A satellite aerial and a recovery strobe need a level seat beside the robot's mast. Datum: the mast's axis, at the upper of two M6 through bolts; the lower bolt is 40 mm below.

The mast is 30 mm square and continues upward past the seat. A receiver, 50 mm wide and 24 mm deep, shares the two bolts and sits outside your part; its top is at +19 mm. The seat's top should be at +30 mm.

The aerial is 60 mm across and weighs 70 g. One M5 screw from below holds it, and its lead leaves the underside 26 mm off centre. The strobe is 22 mm across, 18 g, and also takes an M5 screw.

Breaking waves may press on the seat with 30 N. It lives in sea spray and under water. Twelve a year.

One bend makes both the leg on the bolts and the shelf, so I use laser-cut sheet. Stainless 316 at 1.9 mm survives the sea without a coating that the screws could break; it is tumbled and passivated.

The leg is as wide as the mast, 30 mm, and lies between mast and receiver. The shelf is 108 mm long and reaches 65 mm from the mast's axis. Its underside is 9 mm above the receiver, which leaves room for the screw heads.

The aerial stands 46 mm to one side and 42 mm out, which clears the mast by 11 mm. The shelf stops about 6 mm short of the mast's face, so the aerial's lead drops past its edge. The strobe goes 20 mm to the other side.

The wave's 30 N acts about 27 mm from the leg. On the 30 mm wide bend that is 0.8 N·m, or 45 MPa. On the aerial it also presses 46 mm to one side, and this 1.4 N·m twists the neck beside the bend with about 40 MPa of shear. Together they come to about 82 MPa, well below the steel's yield of about 200 MPa.

The model, in build123d:

```python
"""Aerial shelf. The origin is on the mast's axis at ground level: the upper bolt, the brief's datum, is at z = 790, and the shelf reaches out toward -y."""

from build123d import *

CLEAR = {3: 3.4, 4: 4.5, 5: 5.5, 6: 6.6, 8: 9, 10: 11, 12: 13.5}
MAST_W = 30
RECEIVER_BOLTS = (750, 790)
SHELF_Z, SHELF_T, SHELF_R, SHELF_LOW, SHELF_X, SHELF_W = 820, 1.9, 2, 735, (-36, 72), 50
AERIAL_AT, STROBE_AT = (46, -42), (-20, -42)
DOWN = (Align.CENTER, Align.CENTER, Align.MAX)
X, Y, Z = Vector(1, 0, 0), Vector(0, 1, 0), Vector(0, 0, 1)


def facing(at, way, x=None):
    return Location(Plane(at, x_dir=x, z_dir=way))


def level(points, z, way=Z):
    return [facing((x, y, z), way, X) for x, y in points]


def drill(places, d, depth):
    with Locations(*places):
        Cylinder(d / 2, depth, align=DOWN, mode=Mode.SUBTRACT)


def panel(x0, x1, y0, y1, r=0, mode=Mode.ADD):
    with Locations(((x0 + x1) / 2, (y0 + y1) / 2)):
        RectangleRounded(x1 - x0, y1 - y0, r, mode=mode) if r else Rectangle(x1 - x0, y1 - y0, mode=mode)


near, t, bend = -MAST_W / 2, SHELF_T, SHELF_R + SHELF_T
with BuildPart() as shelf:
    with BuildSketch(Plane.YZ) as section:
        Polygon((near, SHELF_LOW), (near, SHELF_Z), (near - 12, SHELF_Z), (near - 12, SHELF_Z - t), (near - t, SHELF_Z - t), (near - t, SHELF_LOW), align=None)
        fillet(section.vertices().sort_by_distance((near - t, SHELF_Z - t))[0], SHELF_R)
        fillet(section.vertices().sort_by_distance((near, SHELF_Z))[0], bend)
    extrude(amount=MAST_W / 2, both=True)
    with BuildSketch(Plane.XY.offset(SHELF_Z)):
        panel(*SHELF_X, near - SHELF_W, near - bend - t, 5)
    extrude(amount=-t)
    drill([facing((0, near, z), Y) for z in RECEIVER_BOLTS], CLEAR[6], t)
    drill(level([AERIAL_AT, STROBE_AT], SHELF_Z), CLEAR[5], t)

result = shelf.part
```
